- A hood that leads a servo motor's power cable out of its housing, forward along the shaft.
- Datum: centre of an opening in the housing's flat top, 9.5 mm across and 7 mm along the shaft.
- A socket round it, 10.7 × 8.2 mm, rises 5.5 mm. Its plug, of the same outline, is to be potted into the hood.
- Two M2.5 threads lie 10 mm to either side. They run through the wall into the motor, so thread locker must seal their screws.
- A 4 mm pin hole 10.5 mm ahead must be covered too.
- Cable 6.5 mm thick, in a grommet for an 8.5 mm hole in a 2.5 mm wall, with a lip 1.2 mm long inside; behind it a crimped hexagon, 8.6 mm across flats and 3 mm long.
- The cable sees a 60 N pull, and some push and twist.
- Seal: 1.5 mm rubber sheet, to be squeezed to 1.2 mm.
- At most 20 mm above the flat. Oil mist, IP65. 20,000 a year.

The hexagon decides the inside. Two cheeks 9.0 mm apart keep it from twisting, and a rib with a 6.9 mm throat stops it from sliding in. A pull presses it through the grommet's lip against the nose wall, where it overlaps the 8.5 mm hole by 7.3 mm²: 60 N makes 8 MPa. The rubber between them needs a test.

Such a pocket is easy to mould and awkward to machine, so the hood is injection-moulded in PA6-GF30, with one slide for the cable hole. It measures 29 × 23 × 12 mm, with a 1.6 mm roof and 2 mm sides, and its nose reaches 16 mm ahead of the opening's centre, past the pin hole.

Collars 1.2 mm high round the screws rest on the housing. Beside the screws they fix the rubber's squeeze at 20%, however hard these are turned. The nose reaches 16 mm ahead of the screws, and there the rubber pushes the hood up and nothing holds it down: the seal at the nose needs a test. The screw heads sit in open notches at the rear corners.

The part in FreeCAD (millimetres):

```python
"""Power outlet. x runs across, y rearward from the nose and z up from the hood's underside; the centre of the housing's opening lies at (0, 16, -1.2)."""

import math
import FreeCAD as App
import Part
from FreeCAD import Vector

CLEAR = {2.5: 2.9, 3: 3.4, 4: 4.5}
LEAD_D, GROMMET_D, NOSE_WALL = 6.5, 8.5, 2.5
OUTLET_H, OUTLET_WALL, OUTLET_AXIS, OUTLET_SEAT, OUTLET_EDGE = 12, 1.6, 5.4, 7.3, 4.5
GASKET_SET = 1.2
STOP_D = 5
GROMMET_LIP = 1.2
ANCHOR = (8.6, 3)
ANCHOR_PLAY, ANCHOR_RIB_T, LIP_SQUEEZE = 0.2, 1.5, 0.25  # the hexagon's pocket, whose drafted rib holds it against the grommet's lip
POWER_OUTLET = dict(width=29, length=23, nose=81, hole=97)
SHARP = 0.001  # least radius of an inward corner, which widens with the draft


def slope(degrees):
    return math.tan(math.radians(degrees))


def row(middle, pitch, count):
    return [middle + (k - (count - 1) / 2) * pitch for k in range(count)]


def outline(corners, z, inset=0):
    """A wire at z through square corners (x, y) or (x, y, radius), moved inward by the inset."""
    area = sum(a[0] * b[1] - a[1] * b[0] for a, b in zip(corners, corners[1:] + corners[:1]))
    if area < 0:
        corners = corners[::-1]
    bends = []
    for before, corner, after in zip(corners[-1:] + corners[:-1], corners, corners[1:] + corners[:1]):
        a, p, b = [Vector(c[0], c[1], z) for c in (before, corner, after)]
        u, v = (p - a).normalize(), (b - p).normalize()
        radius = corner[2] if len(corner) > 2 else 0
        if u.cross(v).z > 0:
            tip = p + (v - u) * inset
            radius = max(radius - inset, 0)
        else:
            tip = p + (u - v) * inset
            radius = max(radius + inset, SHARP)
        middle = tip + (v - u) * (radius * (1 - math.sqrt(0.5)))
        bends.append((tip - u * radius, middle, tip + v * radius, radius))
    edges = []
    for (start, middle, end, radius), following in zip(bends, bends[1:] + bends[:1]):
        if radius > 0:
            edges.append(Part.Arc(start, middle, end).toShape())
        edges.append(Part.LineSegment(end, following[0]).toShape())
    return Part.Wire(edges)


def drafted(corners, z0, z1, draft):
    """A block on the outline at z0 that narrows toward z1 by the draft."""
    inset = abs(z1 - z0) * slope(draft)
    return Part.makeLoft([outline(corners, z0), outline(corners, z1, inset)], True, True)


def pin(x, y, d, z0, z1, draft):
    """A pin of diameter d at z0 that narrows toward z1 by the draft."""
    far = d / 2 - abs(z1 - z0) * slope(draft)
    return Part.makeCone(d / 2, far, abs(z1 - z0), Vector(x, y, z0), Vector(0, 0, z1 - z0))


def outlet_screws(outlet):
    return row(0, outlet["width"] - 2 * OUTLET_EDGE, 2)


ANCHOR_Y = NOSE_WALL + GROMMET_LIP - LIP_SQUEEZE


def outlet_room(outlet):
    """The chamber in which the cores turn down into the motor. Two cheeks keep the lead's anchor from turning, and the rib behind them from sliding in."""
    half, boss = outlet["width"] / 2 - OUTLET_WALL - 0.4, outlet_screws(outlet)[1] - 4.2
    y0, y1, hole = NOSE_WALL, outlet["length"] - OUTLET_WALL - 0.2, outlet["hole"] - outlet["nose"]
    cheek, throat, rib, nose = ANCHOR[0] / 2 + ANCHOR_PLAY, LEAD_D / 2 + ANCHOR_PLAY, ANCHOR_Y + ANCHOR[1] + ANCHOR_PLAY, ANCHOR_Y + 0.5
    side = [(half, y0, 1.5), (half, rib, 1.5), (cheek + ANCHOR_RIB_T, rib), (cheek + ANCHOR_RIB_T, nose), (cheek, nose), (cheek, rib), (throat, rib), (throat, rib + ANCHOR_RIB_T)]
    side += [(half, rib + ANCHOR_RIB_T, 1), (half, hole - 4.2, 1), (boss, hole - 4.2)]
    side += [(boss, y1, 1.5)]
    return drafted(side + [(-x, *rest) for x, *rest in reversed(side)], 0, OUTLET_H - OUTLET_WALL, 1)


outlet = POWER_OUTLET

hole, length = outlet["hole"] - outlet["nose"], outlet["length"]
half = outlet["width"] / 2
hood = drafted([(half, 0, 2.5), (half, length, 2.5), (-half, length, 2.5), (-half, 0, 2.5)], 0, OUTLET_H, 1)
hood = hood.makeFillet(1.8, [e for e in hood.Edges if e.CenterOfMass.z > OUTLET_H - 0.01])
hood = hood.cut(outlet_room(outlet))
for x in outlet_screws(outlet):
    hood = hood.fuse(pin(x, hole, STOP_D, 0, -GASKET_SET, 2))
    out = math.copysign(OUTLET_EDGE + 1, x)
    steps = [(x - out / 2, hole - 2.8, 2), (x + out, hole - 2.8), (x + out, length + 1), (x - out / 2, length + 1)]
    hood = hood.cut(drafted(steps, OUTLET_H, OUTLET_SEAT, 2))
    hood = hood.cut(pin(x, hole, CLEAR[2.5] + 0.2, OUTLET_SEAT, 0, 0.7))
    hood = hood.cut(pin(x, hole, CLEAR[2.5] + 0.2, -GASKET_SET, 0, 4))
hood = hood.cut(Part.makeCylinder(GROMMET_D / 2, NOSE_WALL + 0.5, Vector(0, 0, OUTLET_AXIS), Vector(0, 1, 0)))

result = hood
Part.show(result)
```
